We need a click stop for the height knob of a mower. The knob's disc has nine notches in its top, 40 degrees apart, centred 25 mm from its axis. Each is a round groove of radius 3.9 mm, 1 mm deep, lying along the radius.

Measured along the tangent from one notch, a fixed post stands at 29 mm. It is 6.4 mm across, its face is 3 mm above the disc, and it takes a 2.9 mm screw. A pin of 2.3 mm, 1.5 mm high, stands at 36 mm on the same level. The ceiling is 7 mm above the disc.

The cutter's weight turns the disc back with 77 N mm, and the detent must hold that under vibration. The user should need less than 1 N m. Slightly damp; a few thousand clicks in its life. 60,000 a year.

A leaf spring along the tangent fits under the ceiling and needs only one screw. It is stamped from hard 301 strip, 0.76 mm thick and 10 mm wide, and bent without later heat treatment. The bends have an inner radius of 3.1 mm, four times the thickness, so the hard strip doesn't crack.

A V-shaped nose, rounded to fit the notch, reaches 0.6 mm below its floor when free. From the post's edge the leaf is 25.8 mm long and gives about 12 N/mm. So it rests with 7 N, and the notch's 42 degree edge turns this into 7 × 0.9 × 25 = 160 N mm, twice the cutter's pull. Riding over the disc it bends 1.6 mm, with 19 N and about 0.4 N m at the knob. The stress is then some 520 MPa, well within hard 301.

A second hole sits on the pin and keeps the leaf from turning about its screw.

The model, in CadQuery:

```python
"""Detent spring in its free shape: a leaf along y with a V nose at y = 0. z = 0 is the post's face; INDEX_Z and LEAF_Z are the heights of the disc's top and of that face above the ground."""

import math
import cadquery as cq

INDEX_Z = 202.5
NOTCH_DEPTH = 1
LEAF_PRELOAD = 0.6
LEAF_T, LEAF_W, LEAF_Z, LEAF_SCREW, LEAF_PIN, LEAF_BEND = 0.76, 10, 205.5, 29, 36, 3.1
LEAF_TAIL, LEAF_TOE = LEAF_PIN + 4, 5
LEAF_DROP = LEAF_Z - (INDEX_Z - NOTCH_DEPTH - LEAF_PRELOAD) + (LEAF_BEND + LEAF_T) * (math.sqrt(2) - 1)
LEAF_HOLES = [(3.2, (0, LEAF_SCREW)), (2.5, (0, LEAF_PIN))]


t, r, drop, toe = LEAF_T, LEAF_BEND, LEAF_DROP, LEAF_TOE
up, slope = t * math.sqrt(2), t * math.tan(math.radians(22.5))
side = [
    (LEAF_TAIL, 0),
    (LEAF_TAIL, t),
    (drop - slope, t),
    (0, up - drop),
    (up / 2 - toe, toe + up / 2 - drop),
    (-toe, toe - drop),
    (0, -drop),
    (drop, 0),
]
leaf = cq.Workplane("YZ").polyline(side).close().extrude(LEAF_W / 2, both=True)

# inside of each bend first: the outer radius would cut through a sharp inner corner
bends = [((0, up - drop), r), ((drop, 0), r), ((0, -drop), r + t), ((drop - slope, t), r + t)]
for (y, z), radius in bends:
    leaf = leaf.edges("|X").edges(cq.selectors.NearestToPointSelector((0, y, z))).fillet(radius)

for d, spot in LEAF_HOLES:
    leaf = leaf.copyWorkplane(cq.Workplane("XY", origin=(0, 0, t))).pushPoints([spot]).hole(d)

result = leaf
```
